The plate carrier of a microplate washer runs sideways over a painted aluminium deck. At its front it rests on two acetal pads, and we need a track for them that the pads won't wear through.

Take x from the deck's middle and y from its front edge. The pads are 8 mm across with a 7.4 mm flat face, and slide along y 8. With the carrier at the left they stand at x -163 and -24; it then travels 198 mm to the right. Their faces run 0.5 mm above the deck. The deck is flat from y 4 and between x -190 and 190. A tub's rim begins at y 14.8.

A hand leaning on the carrier can put 100 N on one pad. Salt buffer with detergent drips here, and the track is wiped with 70% ethanol. Quantity: 500 a year.

Acetal sliding on paint would soon rub through it, and salt buffer would then reach the aluminium. A bonded strip of 304 stainless steel gives the pads a hard face that stands up to ethanol, and to buffer that is wiped off. Salt buffer left to dry can pit 304, so drips are wiped away with water before the ethanol. It is laser-cut from 0.5 mm sheet and passivated.

The thickness fills the 0.5 mm under the pads. It can be this thin because the deck supports it everywhere: 100 N on one pad's 43 mm2 face is 2.3 MPa, which passes straight through.

The width is 10 mm, from y 4, where the deck becomes flat, to y 14, 0.8 mm short of the tub's rim. The pads' flat faces cover y 4.3 to 11.7 and so stay on it.

The pads sweep from x -167 to 178. A length of 370 mm, centred on the deck, leaves 18 mm beyond them at the left and 7 mm at the right, so no pad meets an end. The corners are rounded to 1 mm.

CAD program (CadQuery, mm):

```python
"""Glide strip. The origin lies in the middle of its underside, on the deck at x 0, y 9."""

import cadquery as cq

STRIP = 0.5
STRIP_Y = (4, 14)
CHASSIS_X = 185

y = STRIP_Y
t = STRIP

result = (
    cq.Workplane("XY")
    .rect(2 * CHASSIS_X, y[1] - y[0])
    .extrude(t)
    .edges("|Z")
    .fillet(1)
)
```
